- Takes a motor rotor's torque into three planet gears: 0.5 N m peak, up to 3,200 rpm, both ways.
- Measure from the gear end.
- 0.35 to 6.35 mm: planets of 48 teeth, module 0.3, 20°, profile shift −0.3, centres 9 mm away. The ratio needs 12 teeth here.
- 10.5 to 15.3 mm: hub of the aluminium rotor disc, 5 mm bore, fitted over the gear end.
- 15.7 to 19.7 and 20.2 to 24.2 mm: two ball bearings, 5 mm bore, inner rings 6.9 mm outside. The first must be stopped on the hub side; both must slide under a 10 N washer.
- 24.2 to 24.6 mm: that wave washer, 5.1 mm bore.
- At 24.6 mm a magnet holder screws in, M3, stem 4.7 mm long, and seats on the end.
- 3,000 a year.

Twelve teeth at module 0.3 give a gear only 4.4 mm across, so the teeth are cut on the shaft itself. A profile shift of +0.3 matches the planets and just avoids undercut at 12 teeth. The steel is 16MnCr5: turned, hobbed, and case-hardened on the teeth.

- Behind the teeth a 2.9 mm neck, below their 3.03 mm root, lets the hob run out, if the hob is no more than 19 mm across; a 25 mm one would cut into the hub seat. The neck is the weakest section: 16 × 500 / (π × 2.9³) = 104 MPa.
- The hub seat is 5.03 mm, a 0.03 mm press in the disc, with a knurl on the last 1.6 mm at the collar end against slip. The program draws the seat plain, so the knurl must be called out on the drawing. The gear is small enough to pass through the disc's bore.
- A 6.4 mm collar stops the disc on one side and the first bearing on the other.
- The 4.99 mm journal lets the inner rings slide. It is ground in one holding with the hub seat.
- The M3 thread is 5.5 mm deep, so the holder seats on the end before its stem bottoms.

CAD program (CadQuery, mm):

```python
"""Sun shaft. Rotor shaft with the sun's teeth cut on its tip.

The shaft is built from its gear end, at z = 0. Every *_Z is a height above the face of the joint's output flange,
which lies 8.2 mm beyond that end.
"""

import math
import cadquery as cq

LEAD_IN = 0.3
EDGE = 0.2
PITCH = {1.6: 0.35, 2: 0.4, 2.5: 0.45, 3: 0.5}          # ISO metric coarse
TAP_DRILL = {1.6: 1.25, 2: 1.6, 2.5: 2.05, 3: 2.5}
DRILL_POINT = 140
BEARING_W = 7
BEARING_Z = 1.3
BEARING_TOP_Z = BEARING_Z + BEARING_W                               # also the carrier's inner face
MODULE = 0.3
PRESSURE_ANGLE = 20
SUN_TEETH = 12
SHIFT = 0.3                     # added on the sun, taken off planets and ring
THINNING = 0.007                # off each tooth of sun and planets
SUN_TIP_D = MODULE * (SUN_TEETH + 2 + 2 * SHIFT)
SUN_ROOT_D = MODULE * (SUN_TEETH - 2.5 + 2 * SHIFT)
PLANET_W = 6
SHIM_T = 0.2
END_PLAY = 0.05
CAGE_H = PLANET_W + 2 * (SHIM_T + END_PLAY)             # the carrier ring's three posts set the planets' end play
CARRIER_RING_T = 2.2
CARRIER_RING_TOP_Z = BEARING_TOP_Z + CAGE_H + CARRIER_RING_T
THIN_W = 4
THIN_LIP_T = 0.6
PRELOAD_H = 0.5
THIN_Z = CARRIER_RING_TOP_Z + PRELOAD_H
BOSS_TOP_Z = THIN_Z + THIN_W + THIN_LIP_T
STATOR_Z = 22.3
END_TURN = 1.5
END_TURN_GAP = 1.1                      # to the rotor disc; varnish, sheet and end turns may use 0.8 of it
DISC_T, RUNNING_GAP = 1, 0.4
DISC_Z = STATOR_Z - END_TURN - END_TURN_GAP - DISC_T
DOME_Z = BOSS_TOP_Z + RUNNING_GAP
HUB_TOP_Z = DOME_Z + DISC_T
SUN_Z, SUN_W, NECK_D = 8.2, 6.5, 2.9    # the neck lets the hob run out
SHAFT_D, SHAFT_PRESS, SHAFT_COLLAR_D = 5, 0.03, 6.4
SHAFT_JOURNAL_D = 4.99                  # g5: the wave washer must slide the inner rings
SMALL_W = 4
FRONT_BEARING_Z = HUB_TOP_Z + RUNNING_GAP               # also the end of the stator's collar
BEARING_GAP = 0.5                       # left empty, so that the preload goes through the balls
REAR_BEARING_Z = FRONT_BEARING_Z + SMALL_W + BEARING_GAP
WAVE_Z, WAVE_H = REAR_BEARING_Z + SMALL_W, 0.4
SHAFT_END_Z = WAVE_Z + WAVE_H           # the magnet holder is screwed home on it, and so sets the wave washer
SEAT_AT, COLLAR_AT, JOURNAL_AT, SHAFT_L = (z - SUN_Z for z in (DISC_Z, HUB_TOP_Z, FRONT_BEARING_Z, SHAFT_END_Z))    # from the shaft's tip
STEM_D = 3
STEM_HOLE_DEPTH = 5.5


def polar(radius, degrees):
    return radius * math.cos(math.radians(degrees)), radius * math.sin(math.radians(degrees))


def section(*corners):
    """Half the section of a round piece, from corners (diameter, z) or (diameter, z, chamfer)."""
    points = [cq.Vector(c[0] / 2, c[1]) for c in corners]
    outline = []
    for k, corner in enumerate(corners):
        if len(corner) == 2:
            outline.append(points[k])
        else:
            outline += [points[k] + (points[n % len(points)] - points[k]).normalized() * corner[2] for n in (k - 1, k + 1)]
    return cq.Workplane("XZ").polyline([(p.x, p.y) for p in outline]).close()


def point_length(d, angle=DRILL_POINT):
    return d / 2 / math.tan(math.radians(angle / 2))


def drill_depth(size, thread_depth):
    """The full diameter of a tap drill goes 1.6 pitches past the thread."""
    return thread_depth + 1.6 * PITCH[size]


def blind_hole(d, depth, drill_d, drilled):
    """What a tapped or reamed blind hole takes away, downward from z = 0."""
    step = [(d, -depth), (drill_d, -depth)] if d > drill_d else []
    half = section((0, 0), (d, 0), *step, (drill_d, -drilled), (0, -drilled - point_length(drill_d)))
    return half.revolve(360, (0, 0, 0), (0, 1, 0))


def tapped_hole(size, depth):
    return blind_hole(size, depth, TAP_DRILL[size], drill_depth(size, depth))


def half_tooth(teeth, shift, thinning, radius):
    """Half the angle, in degrees, that an involute tooth takes up at a radius."""
    alpha = math.radians(PRESSURE_ANGLE)
    local = math.acos(min(1, MODULE * teeth / 2 * math.cos(alpha) / radius))
    at_pitch = (math.pi / 2 + 2 * shift * math.tan(alpha) - thinning / MODULE) / teeth
    return math.degrees(at_pitch + math.tan(alpha) - alpha - math.tan(local) + local)


def gear_outline(teeth, shift, thinning, root_d, tip_d):
    """A spur gear with a tooth on +x; with negative thinning, the hollow of an internal gear."""
    root, tip, step = root_d / 2, tip_d / 2, 360 / teeth
    start = max(root, MODULE * teeth / 2 * math.cos(math.radians(PRESSURE_ANGLE)))
    middle = (start + tip) / 2

    def on_flank(k, side, radius):
        return polar(radius, k * step + side * half_tooth(teeth, shift, thinning, radius))

    outline = cq.Workplane("XY").moveTo(*on_flank(0, -1, root))
    for k in range(teeth):
        if start > root:
            outline = outline.lineTo(*on_flank(k, -1, start))
        outline = (
            outline
            .threePointArc(on_flank(k, -1, middle), on_flank(k, -1, tip))
            .threePointArc(polar(tip, k * step), on_flank(k, 1, tip))
            .threePointArc(on_flank(k, 1, middle), on_flank(k, 1, start))
        )
        if start > root:
            outline = outline.lineTo(*on_flank(k, 1, root))
        outline = outline.threePointArc(polar(root, (k + 0.5) * step), on_flank(k + 1, -1, root))
    return outline.close()


seat_d = SHAFT_D + SHAFT_PRESS
blank = section(
    (0, 0), (SUN_TIP_D + 2 * EDGE, 0, LEAD_IN + EDGE), (SUN_TIP_D + 2 * EDGE, SUN_W), (0, SUN_W)
).revolve(360, (0, 0, 0), (0, 1, 0))
sun = gear_outline(SUN_TEETH, SHIFT, THINNING, SUN_ROOT_D, SUN_TIP_D).extrude(SUN_W).intersect(blank)
stem = section(
    (0, SUN_W), (NECK_D, SUN_W), (NECK_D, SEAT_AT), (seat_d, SEAT_AT, LEAD_IN), (seat_d, COLLAR_AT), (SHAFT_COLLAR_D, COLLAR_AT),
    (SHAFT_COLLAR_D, JOURNAL_AT), (SHAFT_JOURNAL_D, JOURNAL_AT), (SHAFT_JOURNAL_D, SHAFT_L, LEAD_IN), (0, SHAFT_L)
).revolve(360, (0, 0, 0), (0, 1, 0))
shaft = sun.union(stem).cut(tapped_hole(STEM_D, STEM_HOLE_DEPTH).translate((0, 0, SHAFT_L)))

result = shaft
```
